When two people lift a benchtop 3D printer by its shell, the base with its electronics and bed lift, an estimated 21 kg, hangs from the shell on four M4 screws, two of them at the front. This part ties the shell's front wall to the base there: the wall's inner face is flat and 617 mm long between the side walls, the base's level top lies 86 mm above the bench, and the two screws go down into threads in it, 14 mm behind that inner face and 262 mm either side of the middle. Hatch covers on the base begin 26 mm behind the face and must lift out freely. Output is 400 machines a year.

A wall and a level top at right angles call for a plain angle, laser-cut from 1.5 mm DC01 steel and folded once. It is spot-welded to the wall and powder-coated with the shell.

The upright leg is 20 mm high, which leaves 17 mm of flat above the bend for the welds. The level leg is 22 mm deep: it surrounds the screw holes with steel and stops 4 mm short of the hatch covers. Two 4.5 mm holes pass the M4 screws.

Each screw carries 21 × 9.81 / 4 = 52 N. If only 30 mm of the sill's length helps, the bend sees 52 × 12.5 / (30 × 1.5² / 6) = 58 MPa, so 1.5 mm is enough. The angle is 597 mm long and ends 10 mm from each side wall.

CAD program (CadQuery, mm):

```python
"""Sill."""

import cadquery as cq

SHEET = 1.5
CLEAR = {2: 2.4, 3: 3.4, 4: 4.5, 5: 5.5}
DEPTH = 485
WIDTH = 620
OUT_X, OUT_Y = DEPTH / 2, WIDTH / 2
IN_X, IN_Y = OUT_X - SHEET, OUT_Y - SHEET
SIDES = (-1, 1)  # right, left
SHELL_SCREWS = [(x, s * 262) for x in (-227, 122) for s in SIDES]

sill = (
    cq.Workplane("XZ")
    .moveTo(0, 20)
    .lineTo(0, 2 * SHEET)
    .tangentArcPoint((2 * SHEET, 0), relative=False)
    .lineTo(22, 0)
    .lineTo(22, SHEET)
    .lineTo(2 * SHEET, SHEET)
    .tangentArcPoint((SHEET, 2 * SHEET), relative=False)
    .lineTo(SHEET, 20)
    .close()
    .extrude(IN_Y - 10, both=True)
)
holes = (
    cq.Workplane("XY")
    .pushPoints([(x + IN_X, y) for x, y in SHELL_SCREWS if x < 0])
    .circle(CLEAR[4] / 2)
    .extrude(SHEET)
)

result = sill.cut(holes)
```
